A folding drone blade needs a pin to turn on that also holds it against 7 kN of outward pull in flight. Take the top of the hub's bar as z = 0: the bar is 8 mm thick with a 14.00 mm hole, and below it there is room 19 mm wide and 6 mm high. The blade's eye, 14 mm thick with a 14.25 mm bore, lies between the bar and a plate whose underside is at z = 16.3; the plate has a seat 14.1 mm wide and 3 mm deep. An M8 screw, whose tip reaches down to z = 5.8, holds the plate down. It works in rain, and 1,920 are needed a year.

The blade should lie on a plain, fitted surface and not on a thread. So the pin is 14.04 mm thick from end to end: it presses into the hub's bar, fills the eye with 0.1 mm of play all round, and enters the plate by 3 mm. The pull is then shared by both ends, about 3.5 kN each. At the plate, where the M8 thread leaves 104 mm2, the shear is 34 MPa; bending adds about 105 MPa in mid-span.

The thread is 16 mm deep from the top, so the screw engages for 13.5 mm and only clamps the plate. A 17 mm head, 3 mm high, bears on the bar's underside and stops the pin from being drawn up. Stainless 303 cuts freely on a lathe and needs no coating that the turning blade would wear off.

The model, in CadQuery:

```python
"""Pivot sleeve. Pressed up through the hub's bar, whose top is z = 0."""

import cadquery as cq

PITCH = {3: 0.5, 4: 0.7, 5: 0.8, 6: 1, 8: 1.25, 10: 1.5, 12: 1.75}
HUB_DISC = 6
HUB_BAR = 14
EYE_T = 14
EYE_SLEEVE = 14
WASHER_T = 1
SLEEVE_HEAD, SLEEVE_SPIGOT, SLEEVE_THREAD = (17, 3), 3, 16  # the blade's 7 kN lies on a plain pin that is fitted in hub and plate, not on a thread
SLEEVE_D = EYE_SLEEVE + 0.04
EYE_PLAY = 0.3  # an O-ring under the lower washer takes it up and sets the blade's friction to about 2 N m
GAP_H = EYE_T + 2 * WASHER_T + EYE_PLAY


def tapped(body, d, depth):
    """A blind thread in the middle of the body's top, drilled on past the tap."""
    body = body.faces(">Z").workplane(origin=(0, 0, 0)).hole(d, depth)
    return body.faces(">Z").workplane(origin=(0, 0, 0)).hole(core_drill(d), depth + 3 * PITCH[d])


def core_drill(d):
    return round(d - PITCH[d] + 0.01, 1)


def turned(profile):
    """A solid of revolution about z from (radius, z) corners."""
    return cq.Workplane("XZ").polyline(profile).close().revolve(360, (0, 0, 0), (0, 1, 0))


SLEEVE_FOOT, SLEEVE_TOP = HUB_DISC - HUB_BAR, GAP_H + SLEEVE_SPIGOT
SLEEVE_LINE = [(SLEEVE_D / 2 - 0.3, SLEEVE_TOP), (SLEEVE_D / 2, SLEEVE_TOP - 0.3), (SLEEVE_D / 2, SLEEVE_FOOT), (SLEEVE_HEAD[0] / 2, SLEEVE_FOOT), (SLEEVE_HEAD[0] / 2, SLEEVE_FOOT - SLEEVE_HEAD[1])]

sleeve = turned([(0, SLEEVE_LINE[-1][1]), *reversed(SLEEVE_LINE), (0, SLEEVE_TOP)])
sleeve = tapped(sleeve, 8, SLEEVE_THREAD)

result = sleeve
```
